Design the last gear in the drive that turns a lathe's tool turret from station to station. All heights are from the inner ring's face of the shaft's rear bearing, which is flush with the gear case's floor.

- Shaft: 70 mm, with a key 20 mm wide and 22 mm long whose top stands 39.5 mm from the axis.
- Bearing: inner ring 83 mm outside; the standing outer ring begins at 102 mm.
- A lock nut M70 x 2, 92 mm across and 18 mm long, clamps the bearing through the gear. Its thread starts at 25 mm.
- Another wheel sweeps close to the shaft from 49 mm upward.
- Driving pinion: 18 teeth, module 2, 20 degrees, teeth from 3 to 29 mm, axis 108 mm away. Ratio 5:1.
- Case wall: 96 mm from the axis.
- Torque 100 N m, 300 N m at peak, both directions, 80 r/min, in grease.
- 400 a year.

A ratio of 5:1 on an 18-tooth pinion means 90 teeth: 180 mm pitch diameter, 184 mm over the tips, so 4 mm clear of the case.

The gear is also a spacer in the bearing's clamping chain. It is 27 mm long: past the thread's start at 25 mm, while the nut ends at 45 mm, below the wheel at 49 mm. A 92 mm boss, 5 mm high, bears on the inner ring, misses the outer ring and lifts the teeth off the floor. The teeth are 22 mm wide and lie wholly within the pinion's.

At 300 N m the tooth force is 300 / 0.09 = 3.3 kN. With a form factor of 0.44 the root sees 3,300 / (22 x 2 x 0.44) = 170 MPa. The key presses on the hub with 87 MPa.

The blank is turned in 20MnCr5, the teeth are hobbed, and hardening protects the flanks against wear from constant reversing. The bore is 70.02 mm, and the keyway clears the key's top by 0.4 mm.

The part in FreeCAD (millimetres):

```python
"""Index gear."""

import math
import FreeCAD as App
import Part
from FreeCAD import Vector

SNUG = 0.02
TURRET_BEARING = (70, 110, 20)
GEAR_MODULE = 2
INDEX_TEETH = 90
CASE_FLOOR = 485
INDEX_KEY = (20, 27.5, 39.9, CASE_FLOOR - 6, CASE_FLOOR + 36)
INDEX_FACE = (5, 27)
BACKLASH = 0.1


def tan(degrees):
    return math.tan(math.radians(degrees))


def polar(radius, degrees, z):
    return Vector(radius * math.cos(math.radians(degrees)), radius * math.sin(math.radians(degrees)), z)


def bored(shape, d, depth, lead=1):
    """A seat with a lead-in, bored upwards from z = 0."""
    seat = Part.makeCylinder(d / 2, depth)
    mouth = Part.makeCone(d / 2 + lead, d / 2, lead)
    return shape.cut(seat).cut(mouth)


def gear_teeth(teeth, start, end):
    """A spur gear of 20 degrees pressure angle."""
    pitch_r = GEAR_MODULE * teeth / 2
    base, root, tip = pitch_r * math.cos(math.radians(20)), pitch_r - 1.25 * GEAR_MODULE, pitch_r + GEAR_MODULE

    def half(r):
        pressure = math.acos(base / r)
        return math.degrees(math.pi / 2 / teeth - BACKLASH / 2 / pitch_r + tan(20) - math.radians(20) - math.tan(pressure) + pressure)

    radii, edges = (root, pitch_r, tip), []
    for k in range(teeth):
        middle = 360 * k / teeth
        rising = [polar(r, middle - half(r), start) for r in radii]
        falling = [polar(r, middle + half(r), start) for r in reversed(radii)]
        following = polar(root, middle + 360 / teeth - half(root), start)
        edges.append(Part.Arc(*rising).toShape())
        edges.append(Part.Arc(rising[-1], polar(tip, middle, start), falling[0]).toShape())
        edges.append(Part.Arc(*falling).toShape())
        edges.append(Part.LineSegment(falling[-1], following).toShape())
    return Part.Face(Part.Wire(edges)).extrude(Vector(0, 0, end - start))


def keyway(shape, width, top, start, end):
    return shape.cut(Part.makeBox(width, top, end - start, Vector(-width / 2, 0, start)))


gear = gear_teeth(INDEX_TEETH, *INDEX_FACE)
gear = gear.fuse(Part.makeCylinder(92 / 2, INDEX_FACE[0])).removeSplitter()
gear = bored(gear, TURRET_BEARING[0] + SNUG, INDEX_FACE[1])
gear = keyway(gear, INDEX_KEY[0], INDEX_KEY[2], 0, INDEX_FACE[1])

result = gear.removeSplitter()
Part.show(result)
```
